Air flowing down a ceramic tube in a plasma torch has to be set spinning just above the electrode. The tube's bore is 11 and widens to 12.5 at a step; the part bears up against that step on the end of an M3 stem that runs down the axis, and must keep the tube in place when the electrode, 6.5 in diameter and screwed on the same stem directly below, is taken out. It is live at up to 10 kV and sits near the arc; 200 a year, plus spares.

Since it hangs on the stem and carries the tube, the part is also a nut: a disc 6 thick with an M3 thread right through, twice the thread's diameter. The outside is 12.4, a loose fit in the 12.5 mouth, and its upper face rests on the step in the ceramic.

Six holes of 1.8 lie on a 4.2 mm radius and lean 25 degrees sideways, which gives the air its spin. That radius fits both neighbours. Above, the holes open inside the 11 mm bore; below, they come out just clear of the electrode.

Brass C360 machines cleanly at this size. The ring is turned from rod and tapped, and the slanted holes are drilled in a jig. A small chamfer keeps the upper edge out of the corner of the step.

The model, in CadQuery:

```python
"""Swirl ring."""

import cadquery as cq

TUBE_MOUTH, TUBE_STEP = 12.5, -75
STEM_D = 3
SWIRL_T, SWIRL_R, SWIRL_HOLE, SWIRL_TILT = 6, 4.2, 1.8, 25

SWIRL_OUTSIDE = [(TUBE_MOUTH / 2 - 0.15, TUBE_STEP), (TUBE_MOUTH / 2 - 0.05, TUBE_STEP - 0.1), (TUBE_MOUTH / 2 - 0.05, TUBE_STEP - SWIRL_T)]

swirl = (
    cq.Workplane("XZ")
    .polyline([*SWIRL_OUTSIDE, (STEM_D / 2, TUBE_STEP - SWIRL_T), (STEM_D / 2, TUBE_STEP)])
    .close()
    .revolve(360, (0, 0), (0, 1))
)

swirl_hole = (
    cq.Workplane("XY")
    .circle(SWIRL_HOLE / 2)
    .extrude(SWIRL_T, both=True)
    .rotate((0, 0, 0), (1, 0, 0), SWIRL_TILT)
    .translate((SWIRL_R, 0, TUBE_STEP - SWIRL_T / 2))
)
for a in range(0, 360, 60):
    swirl = swirl.cut(swirl_hole.rotate((0, 0, 0), (0, 0, 1), a))

result = swirl
```
